- Keeps a delivery vehicle's rigid rear axle from moving sideways under its frame.
- It joins two bought rod ends with male M12 threads. Measured from the eye's centre, the thread ends at 56. Each rod end has a lock nut 6 thick.
- Datum: the eye on the frame. The eye on the axle lies 330 across and 30 lower, and travels 40 up and down.
- Load: 3 kN, push or pull, when a rear wheel slides into a kerb.
- Wet, salted roads; stones.
- Its length must be adjustable at assembly, to centre the axle.
- 50 a year.

The eyes are √(330² + 30²) = 331 apart. I let the rod begin 36 from each eye's centre, which leaves room for the lock nut and puts 20 of thread into the rod. That makes it 259 long.

It is bright C45 bar of 20, faced, drilled and tapped M12 at both ends, then zinc plated. The thread sets the diameter, as 20 leaves a wall of 4 around it. The load hardly matters: 3 kN over the 201 mm² beside the thread is 15 MPa, and a bar this short is far from buckling.

The threads are 26 deep, so each rod end can go 6 deeper than its normal place, or come out a little. One end has to be unbolted to turn it.

A plain round bar would give a spanner no hold while the lock nuts are tightened, and a pipe wrench would bite through the zinc. So the rod has two flats, 17 across and 15 long, milled before plating. They lie at the middle of its length, where the bar is solid, and leave 293 mm², which is more than beside the thread.

The part in CadQuery (millimetres):

```python
"""Lateral rod. It lies along z and starts at its frame end; the centre of the eye on the frame is at z = -36."""

import math
import cadquery as cq

WHEELBASE = 1400
RAIL_Y = 130
HIGH_H = 80
HIGH_Z = 470
EYE_OUT = 30
EYE_NECK = 36
PANHARD_Y, PANHARD_Z = 200, 370


def tan(angle):
    return math.tan(math.radians(angle))


HIGH_FOOT = HIGH_Z - HIGH_H / 2
PANHARD_ENDS = (cq.Vector(WHEELBASE, -RAIL_Y, HIGH_FOOT - EYE_OUT), cq.Vector(WHEELBASE, PANHARD_Y, PANHARD_Z))
PANHARD_L = (PANHARD_ENDS[1] - PANHARD_ENDS[0]).Length - 2 * EYE_NECK
LINK_D, LINK_THREAD = 20, 26
SPANNER, SPANNER_L = 17, 15  # across the two flats, and their length
RUN_OUT = 5


def blind_thread(d, depth):
    """A tapped hole along z, as a solid to cut away."""
    core = {6: 5, 12: 10.2}[d] / 2
    return (
        cq.Workplane("XZ")
        .polyline([(0, 0), (d / 2, 0), (d / 2, depth), (core, depth), (core, depth + RUN_OUT), (0, depth + RUN_OUT + core / tan(59))])
        .close()
        .revolve(360, (0, 0), (0, 1))
    )


length = PANHARD_L

thread = blind_thread(12, LINK_THREAD)

# the flats hold the rod while its lock nuts are tightened; milled before plating
flats = (
    cq.Workplane("XY", origin=(0, 0, length / 2))
    .pushPoints([(0, side * (SPANNER + LINK_D) / 2) for side in (-1, 1)])
    .box(LINK_D, LINK_D, SPANNER_L)
)

bar = (
    cq.Workplane("XY")
    .circle(LINK_D / 2)
    .extrude(length)
    .cut(thread)
    .cut(thread.mirror("XY", (0, 0, length / 2)))
    .cut(flats)
)

result = bar
```
